To keep an 11 mm wire rope in order on a grooved hoist drum, a guide must travel along the drum with the rope and hold its last turns down. The drum is 217 mm across, with a round groove of 6 mm radius, 209 mm at its root and 13 mm in pitch; the rope lies at 220 mm pitch diameter, may be 5 per cent over size, and leaves straight down at one side; at the top of the lift it slants 2.6 degrees along the drum, away from the empty groove. Three M12 spring plungers press on the rope, and a fork on two M8 screws keeps the guide from turning. A fixed 16 mm rod runs along the drum, 150 mm straight below its axis. The guide rubs on steel for its whole life. Ten a year.

The empty groove beside the rope is a ready-made thread, so the guide is a nut in it: one turn of the drum moves it 13 mm, exactly the rope's pitch. Acetal slides on steel with little grease and spares the groove.

The nut is 26 mm long, two turns. Its ridges reach in to 211 mm, 1 mm short of the groove's root, and it clears the drum's lands by 0.5 mm. Next to it a 44 mm shroud covers the last turns. New rope may stand 232.1 mm across, so the shroud is bored to 234 mm.

The outside is 260 mm, 12 mm clear of the fixed rod, and leaves a 13 mm wall for the plungers' threads. These follow the rope's helix, so each presses on the middle of a turn. A 104 x 20 mm window lets the rope out. At the top of the lift the slant carries the rope 3.2 mm aside by the guide's outer face, so a new rope reaches 9.0 mm from its groove's middle. A 16 mm window would end at 7.3 mm, and the rope would saw 1.7 mm into the acetal. The extra 4 mm lie on the side away from the nut, so the window ends at 11.3 mm and clears the rope by 2.3 mm. Two M8 holes in the nut's end take the fork. Everything is turned, then milled and tapped.

The model, in CadQuery:

```python
"""Rope guide. The window for the running rope faces +x.

z is the drum's axis and -y points down. In use the guide is turned by RING_TURN about z, which brings the fork's holes to either side of the rod.
"""

import math
import cadquery as cq

ROPE_D = 11
DRUM_PITCH_D = 220
GROOVE_PITCH = 13
RING_D, RING_FROM, NUT_TO, RING_TO = 260, -38, -12, 32  # the rope guide: a nut in the empty groove, and a shroud over the last turns
NUT_BORE, NUT_ROOT, NUT_FLAT, NUT_ANGLE, SHROUD_BORE = 211, 218, 2, 80, DRUM_PITCH_D + ROPE_D + 3  # new rope is up to 5% over size
NUT_FROM, NUT_TURNS = -3.5 * GROOVE_PITCH, 3
RING_WINDOW, RING_TURN, PLUNGER_D, PLUNGER_ANGLES = (104, 20, 7), -20, 12, (80, 170, 260)
RING_WINDOW_Z = 2  # the window's middle lies away from the nut, as the rope slants that way at the top of the lift
FORK_CIRCLE = 240
FORK_ANGLES = (-102, -78)
EDGE = 1.0  # lead-in chamfers


def on_circle(diameter, angle):
    t = math.radians(angle)
    return diameter / 2 * math.cos(t), diameter / 2 * math.sin(t)


# the ring, turned
outer, nut, shroud = RING_D / 2, NUT_BORE / 2, SHROUD_BORE / 2
part = (
    cq.Workplane("XZ")
    .polyline([
        (outer - EDGE, RING_FROM),
        (outer, RING_FROM + EDGE),
        (outer, RING_TO - EDGE),
        (outer - EDGE, RING_TO),
        (shroud + EDGE, RING_TO),
        (shroud, RING_TO - EDGE),
        (shroud, NUT_TO),
        (nut + EDGE, NUT_TO),
        (nut, NUT_TO - EDGE),
        (nut, RING_FROM + EDGE),
        (nut + EDGE, RING_FROM),
    ])
    .close()
    .revolve(360, (0, 0, 0), (0, 1, 0))
)

# the nut's thread, one turn at a time
root, depth = NUT_ROOT / 2, (NUT_ROOT - NUT_BORE) / 2 + 0.5
mouth = NUT_FLAT / 2 + depth * math.tan(math.radians(NUT_ANGLE / 2))
helix = cq.Wire.makeHelix(GROOVE_PITCH, GROOVE_PITCH, DRUM_PITCH_D / 2)
turn = (
    cq.Workplane("XZ")
    .polyline([(root, -NUT_FLAT / 2), (root, NUT_FLAT / 2), (root - depth, mouth), (root - depth, -mouth)])
    .close()
    .sweep(helix, isFrenet=True)
)
for k in range(NUT_TURNS):
    part = part.cut(turn.translate((0, 0, NUT_FROM + k * GROOVE_PITCH)))

# the rope's window
width, height, radius = RING_WINDOW
window = (
    cq.Workplane("YZ", origin=(0, 0, RING_WINDOW_Z))
    .rect(width, height)
    .extrude(RING_D / 2)
    .edges("|X")
    .fillet(radius)
)
part = part.cut(window)

# the plungers' holes, from outside towards the axis
for angle in PLUNGER_ANGLES:
    x, y = on_circle(RING_D, angle)
    plane = cq.Plane(origin=(x, y, GROOVE_PITCH * angle / 360), xDir=(0, 0, 1), normal=(-x, -y, 0))
    part = part.cut(cq.Workplane(plane).circle(PLUNGER_D / 2).extrude((RING_D - SHROUD_BORE) / 2 + 1))

# the fork's tapped holes, each with its deeper core hole
fork_spots = [on_circle(FORK_CIRCLE, angle - RING_TURN) for angle in FORK_ANGLES]
for diameter, deep in ((8, 17), (6.8, 17 + 5)):
    holes = (
        cq.Workplane("XY", origin=(0, 0, RING_FROM))
        .pushPoints(fork_spots)
        .circle(diameter / 2)
        .extrude(deep)
    )
    part = part.cut(holes)

result = part
```
